Design the foot of a lifting arm's column, a steel tube 150 mm square with a 5 mm wall that stands on its centre. The foot is held down through four 26 mm holes on a 300 mm square, a fixed pattern, either on a flat steel base or on a customer's concrete floor, where the column must be set plumb. The arm tilts the column with 2450 N m in any direction. A mains cable rises through the middle from a 50 mm opening below, and an M4 earth lead has to reach the base beside the foot. It is used indoors, 200 a year.

The moment decides the thickness. When the arm points along a diagonal, one bolt pulls with 2450 / 0.424 = 5.8 kN, 111 mm from the tube's rounded corner. Across the 328 mm of plate there, 15 mm of thickness gives about 52 MPa, which is modest for S355, a grade that welds well to the column.

I make the plate 375 mm square, which leaves 24.5 mm of steel outside each 26 mm hole. It is laser-cut, with a 50 mm hole for the cable to match the opening below.

Concrete is never flat, so four M16 threads, one near each anchor hole, take jacking screws that set the column plumb. They are countersunk to 17 mm to start the screws. A blind M4 thread 150 mm from the centre takes the earth lead. Both faces have 0.5 mm chamfers, for safe handling and sound paint.

CAD program (CadQuery, mm):

```python
"""Foot plate."""

import cadquery as cq

EDGE_BREAK = 0.5
FOOT_PLATE_W, FOOT_PLATE_T, ANCHOR_PITCH, ANCHOR_D = 375, 15, 300, 26
CABLE_WAY_D = 50
STRAP_YS = (150, 235)

# M16 jacking holes, threaded right through and countersunk
JACKING_D, JACKING_SINK = 16, 17
JACKING_X, JACKING_Y = 100, ANCHOR_PITCH / 2
JACKING_HOLES = [
    (-JACKING_X, -JACKING_Y),
    (JACKING_Y, -JACKING_X),
    (JACKING_X, JACKING_Y),
    (-JACKING_Y, JACKING_X),
]

# M4 earth hole, drilled three pitches deeper than its thread
EARTH_TAP, EARTH_PITCH, EARTH_DRILL, EARTH_THREAD = 4, 0.7, 3.3, 8
EARTH_DEPTH = EARTH_THREAD + 3 * EARTH_PITCH

plate = (
    cq.Workplane("XY")
    .box(FOOT_PLATE_W, FOOT_PLATE_W, FOOT_PLATE_T, centered=(True, True, False))
    .edges("|Z")
    .fillet(10)
    .faces(">Z")
    .workplane(origin=(0, 0, FOOT_PLATE_T))
    .hole(CABLE_WAY_D)
    .faces(">Z")
    .workplane(origin=(0, 0, FOOT_PLATE_T))
    .rarray(ANCHOR_PITCH, ANCHOR_PITCH, 2, 2)
    .hole(ANCHOR_D)
    .faces("|Z")
    .edges()
    .chamfer(EDGE_BREAK)
    .faces(">Z")
    .workplane(origin=(0, 0, FOOT_PLATE_T))
    .pushPoints(JACKING_HOLES)
    .cskHole(JACKING_D, JACKING_SINK, 90)
)

# Earth hole with its thread and drill point
plate_earth_hole = (
    cq.Workplane("XZ", origin=(0, STRAP_YS[0], FOOT_PLATE_T))
    .polyline(
        [
            (0, 0),
            (EARTH_TAP / 2, 0),
            (EARTH_TAP / 2, -EARTH_THREAD),
            (EARTH_DRILL / 2, -EARTH_THREAD),
            (EARTH_DRILL / 2, -EARTH_DEPTH),
            (0, -EARTH_DEPTH - 0.3 * EARTH_DRILL),
        ]
    )
    .close()
    .revolve(360, (0, 0), (0, 1))
)

result = plate.cut(plate_earth_hole)
```
